This plate closes a quadcopter's hub from above; it clamps four arms onto a plate below. Measure from the hub's centre, x sideways, y fore and aft.

The arms lie at 45 degrees to x and y. Each has M3 holes at radius 50 and 67, 10 either side of its axis, and a 4.5 mm wire slot on the axis that ends at radius 64. Threaded M3 standoffs, 5.5 across flats, stand on this plate over the inner holes. Each arm pulls up with 9 N at radius 225.

The plate below carries a circuit board in its middle, and screws with 4.5 mm heads at (±33, ±13.5). Customers must reach all of these from above. They also want to tie wires down along the front and rear edges. Outdoor use, 1,000 a year, and every gram counts.

Access and clamping pull against each other here. The screw heads below reach out to x = 35.3, and the nearest arm holes begin at 40.8. A 73 mm square window has its edge at 36.5: it clears the heads by 1.2 mm and leaves 4.3 mm of plate beside the holes.

The outside is 125 mm square with corners cut by 21, so 6.5 mm remain beyond the middle of the outer screws. There each arm pushes the plate up with 9 × 175/17 = 93 N. Routed woven carbon plate, 2 mm thick, carries this at little mass.

The window's corners run out into slots 4.5 wide, to radius 64, so the motor wires can be laid in from the window. Slots of 12 x 2.5 along the front and rear edges take cable ties, and a 5 mm hole lies between each pair.

The model, in CadQuery:

```python
"""Upper plate."""

import math

import cadquery as cq

M3_HOLE = 3.2
ARM_ANGLES = (45, 135, 225, 315)
INNER_SCREW_R, OUTER_SCREW_R, ROOT_SCREW_SPAN = 50, 67, 20
WIRE_SLOT_W, WIRE_SLOT_END_R = 4.5, 64  # the motor wires pass both plates and the arm root
PLATE_T = 2
HUB_W, HUB_CUT, HUB_RADIUS = 125, 21, 2
WINDOW_W, WINDOW_RADIUS = 73, 2
EDGE_ROW_Y, EDGE_HOLE = 54.5, 5
EDGE_SLOT_X, EDGE_SLOT_L, EDGE_SLOT_W = 14, 12, 2.5


def on_arm(along, across, angle):
    """A point of the arm that stands at this angle, as x and y from the middle of the hub."""
    c, s = math.cos(math.radians(angle)), math.sin(math.radians(angle))
    return along * c - across * s, along * s + across * c


def root_screws(radius):
    return [on_arm(radius, side * ROOT_SCREW_SPAN / 2, angle) for angle in ARM_ANGLES for side in (1, -1)]


INNER_SCREWS, OUTER_SCREWS = root_screws(INNER_SCREW_R), root_screws(OUTER_SCREW_R)


def octagon(width, cut, radius, thickness):
    return (
        cq.Workplane("XY")
        .rect(width, width)
        .extrude(thickness)
        .edges("|Z")
        .chamfer(cut)
        .edges("|Z")
        .fillet(radius)
    )


plate = (
    octagon(HUB_W, HUB_CUT, HUB_RADIUS, PLATE_T)
    .faces(">Z")
    .workplane()
    .rect(WINDOW_W, WINDOW_W)
    .cutThruAll()
)
for angle in ARM_ANGLES[:2]:
    plate = plate.faces(">Z").workplane().slot2D(2 * WIRE_SLOT_END_R, WIRE_SLOT_W, angle).cutThruAll()

# the corners where the wire slots open into the window
reach = WINDOW_W / 2 + 1
plate = (
    plate.edges("|Z")
    .edges(cq.selectors.BoxSelector((-reach, -reach, -1), (reach, reach, PLATE_T + 1)))
    .fillet(WINDOW_RADIUS)
)

result = (
    plate.faces(">Z")
    .workplane()
    .rarray(2 * EDGE_SLOT_X, 2 * EDGE_ROW_Y, 2, 2)
    .slot2D(EDGE_SLOT_L, EDGE_SLOT_W)
    .cutThruAll()
    .faces(">Z")
    .workplane()
    .pushPoints([(0, EDGE_ROW_Y), (0, -EDGE_ROW_Y)])
    .hole(EDGE_HOLE)
    .faces(">Z")
    .workplane()
    .pushPoints(INNER_SCREWS + OUTER_SCREWS)
    .hole(M3_HOLE)
)
```
